- A track frame has two side plates, and a beam with the road rollers hangs between them. This part joins the beam to both plates at one of two places.
- Datum: top of the beam, midway between the plates.
- Side plates: inner faces 60 mm to each side, 5 mm thick. Each has two 6.6 mm holes, 16 mm apart along the machine and 13 mm above the datum.
- Beam: 40 mm wide, 2 mm top wall with two 6.6 mm holes, 9 mm to each side of the datum. Its screws are reached from below, and the beam must drop out while the plates stay together.
- The returning track passes 50 mm above the beam.
- Load: at worst 780 N upward from the beam.
- Sand and salt water; 800 pieces a year.

This is a short beam, 120 mm long, pushed up in the middle and held at its ends. A plain 30 × 20 mm bar of 6061 does it. At the beam's screw holes, 390 N × 51 mm on a net 24 × 20 mm section gives 12 MPa.

So the screws set the section, not the load. The end holes lie 16 mm apart and 13 mm up, which leaves 4 mm of metal beside and above each M6 thread.

The bar is sawn over length and both ends are milled, because they set the distance between the side plates. Each end has two blind M6 threads 16 mm deep. Two M6 threads run right through from below for the beam's screws. Undoing those frees the beam and leaves the frame closed. Powder coat protects the block, with the threads masked.

The model, in OpenSCAD:

```openscad
// Cross block.

$fn = 96;
eps = 0.01;

LEFT = -1;
RIGHT = 1;
SIDES = [LEFT, RIGHT];
TAP_PITCH = [[3, 0.5], [4, 0.7], [5, 0.8], [6, 1], [8, 1.25], [10, 1.5], [12, 1.75]];
FRAME_V = 60;
BLOCK_L = 30;
BLOCK_H = 20;
BLOCK_SCREW_Z = 115;
BLOCK_SCREW_PITCH = 16;
M6_THREAD = 16;
BEAM_TOP = 102;
BEAM_SCREW_V = 9;

// Depth to the drill's shoulder for a blind thread of that depth.
function drilled(d, depth) = depth + 3 * lookup(d, TAP_PITCH);

// Blind tapped hole, going up from z = 0: the thread, and the tap drill's hole beyond it.
module tapped(d, depth) {
    core = (d - lookup(d, TAP_PITCH)) / 2;
    rotate_extrude()
        polygon([
            [0, -eps],
            [d / 2, -eps],
            [d / 2, depth],
            [core, depth],
            [core, drilled(d, depth)],
            [0, drilled(d, depth) + 0.6 * core]
        ]);
}

difference() {
    translate([-BLOCK_L / 2, -FRAME_V, 0])
        cube([BLOCK_L, 2 * FRAME_V, BLOCK_H]);

    for (s = SIDES)
        translate([0, s * BEAM_SCREW_V, -eps])
            cylinder(h = BLOCK_H + 2 * eps, r = 6 / 2);

    for (end = SIDES, s = SIDES)
        translate([s * BLOCK_SCREW_PITCH / 2, end * FRAME_V, BLOCK_SCREW_Z - BEAM_TOP])
            rotate([end * 90, 0, 0])
                tapped(6, M6_THREAD);
}
```
